This is the housing and cylinder of a small air gripper; 1,000 a year. Distances are from the rear face and the bore axis.

- Two opposed pistons with 16 mm lip seals, fitted from the front. Air at 0.6 MPa enters between them at 18.5 mm.
- The front piston ends in a yoke 27.6 wide and 7.7 thick, from 32.3 mm forward.
- Two fingers, 7.92 thick, on 3 mm shafts at 40.7 mm, 8 each side; 25 N per shaft. Each shaft is locked by an M3 set screw.
- Rear: a cap with a 16.9 mm flange, a 17 x 1 retaining ring from 1.6 mm, and a 17 mm spigot 1.5 long.
- One narrow side: M5 supply fitting with 4 mm stud; M5 vent at 7 mm; M2.5 x 0.35 needle with 4.4 mm head and 1 mm orifice.
- M4 threads 24 apart at 24.5 mm in both broad faces, passing M3 screws. Two more M4 threads in the rear face, 25 apart on a diagonal, and two in the narrow side opposite the ports, 16 apart at 30 mm.
- T-slots for 6.2 mm switches in the narrow sides.
- Room: 50 x 35 x 27 mm.

At 1,000 a year an extrusion in 6063-T6 pays, because it brings both T-slots in each sawn length. The rest is machined from six sides and hard anodised for the seals.

The section is 30.6 x 23.6 mm. It leaves 3.0 mm between bore and T-slot, and 2.3 mm between bore and the M3 through holes. A 1.4 mm cross passage from supply port to needle fits in the 3.0 mm wall with 0.8 mm on each side. It is drilled from a broad face, with a seat for a pressed ball.

An 8 mm slot, 13.5 deep, takes fingers and yoke and leaves cheeks 7.8 mm thick on the shafts' axes. Seals enter over 30 degree ramps. The ring groove lies in the 17 mm recess, out of their way, and the air inlet opens in a scallop 0.7 mm deep, so no lip crosses its edge.

CAD program (CadQuery, mm):

```python
"""Body."""

from math import acos, degrees, radians, tan
import cadquery as cq

M2, M2_5, M3, M4, M5 = 2, 2.5, 3, 4, 5
CORE = {M2: 1.6, M2_5: 2.15, M3: 2.5, M4: 3.3, M5: 4.2}
M3_CLEAR = 3.4
DRILL_POINT = 140
EDGE = 0.3
BORE_RAMP = 30
BODY_L, BODY_W, BODY_T, BODY_R = 44.6, 30.6, 23.6, 0.4
BORE = 16
MOUTH_D = 16.7
SLOT_W, SLOT_DEPTH, SLOT_LEAD = 8, 13.5, 0.4
SLOT_FLOOR = BODY_L - SLOT_DEPTH
GROOVE_MOUTH, GROOVE_LIP, GROOVE_R = 5.2, 1, 0.4
GROOVE_W, GROOVE_DEPTH = 6.4, 4.3  # T-slot for standard 6.2 mm cylinder switches
RECESS_D, RECESS_DEPTH = 17, 3.4  # 17 H9 after anodising; it takes a spigot 1.5 long behind the retaining ring
RING_GROOVE_D, RING_GROOVE_W, RING_Z = 17.8, 1.1, 1.6  # DIN 472 groove for a 17 bore
PIVOT_Z, PIVOT_Y, PIVOT_D, PIVOT_SINK = 40.7, 8, 3, 3.8
FACE_HOLE_Z, FACE_HOLE_Y, FACE_SINK = 24.5, 12, 4.8
MOUNT_THREAD, REAR_DRILL, MOUNT_SINK = 8, 10.1, 4.4
REAR_HOLE_X, REAR_HOLE_Y = 7.5, -10  # 25 apart on a diagonal, clear of the recess and the switch grooves
SIDE_HOLE_Z, SIDE_HOLE_X, SIDE_THREAD, SIDE_DRILL = 30, 8, 6.5, 8.2
LOCK_X = -8
LOCK_THREAD = 7.6
LOCK_DRILL = 7.8
M3_SINK = 3.3
PORT_X, PORT_Z, VENT_Z, PORT_SINK, VENT_SINK = 6.7, 18.5, 7, 5.2, 6  # M5 x 0.8 ports
PORT_THREAD, VENT_THREAD, PORT_DRILL = 5.7, 6.2, 7.5  # the supply port takes the 4 mm stud of an ISO 16030 M5 fitting
DUCT_D, DUCT_Y, DUCT_DEPTH, INLET_DEPTH = 1.4, -9.5, 16.6, 12.6  # air passages
SCALLOP_D, SCALLOP_DEPTH = 10, 0.7  # sinks the inlet's edge below the lip of a passing seal
BALL_SEAT_D = 2.45
BALL_SEAT_DEPTH = 2.7
GLAND_D, GLAND_SINK = 4.5, 5
GLAND_DEPTH, NEEDLE_TAP, NEEDLE_ROOM, ORIFICE_D = 3, 5.8, 7, 1  # the needle's cone seats before its collar or thread


def point_length(d):
    """The length of a drill's point."""
    return d / 2 / tan(radians(DRILL_POINT / 2))


def ramp_length(large, small, slope=BORE_RAMP):
    """The length of a lead-in between two diameters."""
    return (large - small) / 2 / tan(radians(slope))


SCALLOP_AT = ((SCALLOP_D - BORE) / 2 - SCALLOP_DEPTH, 0, PORT_Z)
SCALLOP_ANGLE = degrees(acos(2 * PORT_X / BORE))


def turned(*corners):
    """A round piece about the Z axis, from (diameter, z) corners of its half section."""
    points = [(d / 2, z) for d, z in corners]
    return cq.Workplane("XZ").polyline(points).close().revolve(360, (0, 0, 0), (0, 1, 0))


def drilled(d, depth):
    """A blind hole with the drill's point, down from the origin."""
    return turned((0, 0), (d, 0), (d, -depth), (0, -depth - point_length(d)))


def sunk(d, depth, mouth):
    """A hole with a 90 degree lead-in, down from the origin."""
    return turned((0, 0), (mouth, 0), (d, (d - mouth) / 2), (d, -depth), (0, -depth))


def plain(d, depth):
    """A flat-bottomed hole, down from the origin."""
    return cq.Workplane("XY").circle(d / 2).extrude(-depth)


def groove(inner, outer, z, width):
    """A square groove between two diameters."""
    return turned((inner, z), (outer, z), (outer, z + width), (inner, z + width))


def extruded_body():
    """The extruded section, with a switch groove in each narrow side."""
    side = BODY_W / 2
    flank = [(GROOVE_W / 2, side - GROOVE_DEPTH), (GROOVE_W / 2, side - GROOVE_LIP),
             (GROOVE_MOUTH / 2, side - GROOVE_LIP), (GROOVE_MOUTH / 2, side)]
    switch_groove = (
        cq.Workplane("XY")
        .polyline(flank + [(-x, y) for x, y in reversed(flank)])
        .close()
        .extrude(BODY_L)
        .edges("|Z and <Y")
        .fillet(GROOVE_R)
    )
    return (
        cq.Workplane("XY")
        .rect(BODY_T, BODY_W)
        .extrude(BODY_L)
        .edges("|Z")
        .fillet(BODY_R)
        .cut(switch_groove)
        .cut(switch_groove.rotate((0, 0, 0), (0, 0, 1), 180))
    )


def on_side(side, x, z):
    """A place on a narrow side of the body, facing out; the ports are on side -1."""
    return cq.Plane((x, side * BODY_W / 2, z), (1, 0, 0), (0, side, 0))


def on_face(face, y, z):
    """A place on a broad face of the body, facing out; the ball's seat is on face -1."""
    return cq.Plane((face * BODY_T / 2, y, z), (0, 1, 0), (face, 0, 0))


def cut_at(part, places, *holes):
    """Cuts the holes into the part at each of the places."""
    for place in places:
        for hole in holes:
            part = part.cut(cq.Workplane(obj=hole.val().moved(place.location)))
    return part


body = extruded_body()

# Cylinder: the recess and the mouth are wider than the seals, which first touch on a ramp
body = body.cut(
    turned((0, 0), (RECESS_D + 2 * EDGE, 0), (RECESS_D, EDGE), (RECESS_D, RECESS_DEPTH),
           (BORE, RECESS_DEPTH + ramp_length(RECESS_D, BORE)), (BORE, SLOT_FLOOR - ramp_length(MOUTH_D, BORE)),
           (MOUTH_D, SLOT_FLOOR), (MOUTH_D, BODY_L - EDGE), (MOUTH_D + 2 * EDGE, BODY_L), (0, BODY_L))
)
body = body.cut(groove(BORE, RING_GROOVE_D, RING_Z, RING_GROOVE_W))

# The inlet opens in a scallop that is ramped both ways
ramp = ramp_length(SCALLOP_D, SCALLOP_D / 2)
body = body.cut(
    turned((0, -ramp), (SCALLOP_D / 2, -ramp), (SCALLOP_D, 0), (SCALLOP_D / 2, ramp), (0, ramp))
    .translate(SCALLOP_AT)
    .rotate((0, 0, 0), (0, 0, 1), SCALLOP_ANGLE)
)

# Finger slot, with lead-ins for the yoke at the front and for the fingers at the sides
slot_floor = cq.Workplane("XY", origin=(0, 0, SLOT_FLOOR))
body = body.cut(slot_floor.rect(SLOT_W, BODY_W).extrude(SLOT_DEPTH))
body = body.cut(
    cq.Workplane("XZ")
    .pushPoints([(s * SLOT_W / 2, BODY_L) for s in (1, -1)])
    .polygon(4, 2 * SLOT_LEAD)
    .extrude(BODY_W / 2, both=True)
)
body = body.cut(
    cq.Workplane("XY", origin=(0, 0, SLOT_FLOOR))
    .rarray(SLOT_W, BODY_W, 2, 2)
    .polygon(4, 2 * SLOT_LEAD)
    .extrude(SLOT_DEPTH)
)

# Lever shafts and their set screws
body = cut_at(body, [on_face(f, s * PIVOT_Y, PIVOT_Z) for f in (1, -1) for s in (1, -1)],
              sunk(PIVOT_D, BODY_T / 2, PIVOT_SINK))
body = cut_at(body, [on_side(s, LOCK_X, PIVOT_Z) for s in (1, -1)],
              sunk(M3, LOCK_THREAD, M3_SINK),
              drilled(CORE[M3], LOCK_DRILL))

# M4 mounting threads: broad faces (their cores cross the grooves ahead of the switches), rear face, far side
body = cut_at(body, [on_face(f, s * FACE_HOLE_Y, FACE_HOLE_Z) for f in (1, -1) for s in (1, -1)],
              sunk(M4, MOUNT_THREAD, FACE_SINK),
              plain(M3_CLEAR, BODY_T / 2))
body = cut_at(body, [cq.Plane((s * REAR_HOLE_X, s * REAR_HOLE_Y, 0), (1, 0, 0), (0, 0, -1)) for s in (1, -1)],
              sunk(M4, MOUNT_THREAD, MOUNT_SINK),
              drilled(CORE[M4], REAR_DRILL))
body = cut_at(body, [on_side(1, s * SIDE_HOLE_X, SIDE_HOLE_Z) for s in (1, -1)],
              sunk(M4, SIDE_THREAD, MOUNT_SINK),
              drilled(CORE[M4], SIDE_DRILL))

# Air goes from the supply port down the cross passage, into the room under the needle's thread, and past its cone
body = cut_at(body, [on_side(-1, PORT_X, PORT_Z)],
              sunk(M5, PORT_THREAD, PORT_SINK),
              drilled(CORE[M5], PORT_DRILL))
body = cut_at(body, [on_face(-1, DUCT_Y, PORT_Z)],
              drilled(BALL_SEAT_D, BALL_SEAT_DEPTH),
              sunk(BALL_SEAT_D, BALL_SEAT_DEPTH, BALL_SEAT_D + 2 * EDGE),
              drilled(DUCT_D, DUCT_DEPTH))
body = cut_at(body, [on_side(-1, -PORT_X, PORT_Z)],
              sunk(GLAND_D, GLAND_DEPTH, GLAND_SINK),
              plain(M2_5, NEEDLE_TAP),
              drilled(CORE[M2_5], NEEDLE_ROOM),
              drilled(ORIFICE_D, INLET_DEPTH))

# The room behind the rear piston breathes through the vent
body = cut_at(body, [on_side(-1, -PORT_X, VENT_Z)],
              sunk(M5, VENT_THREAD, VENT_SINK),
              drilled(CORE[M5], PORT_DRILL),
              drilled(DUCT_D, INLET_DEPTH))

result = body
```
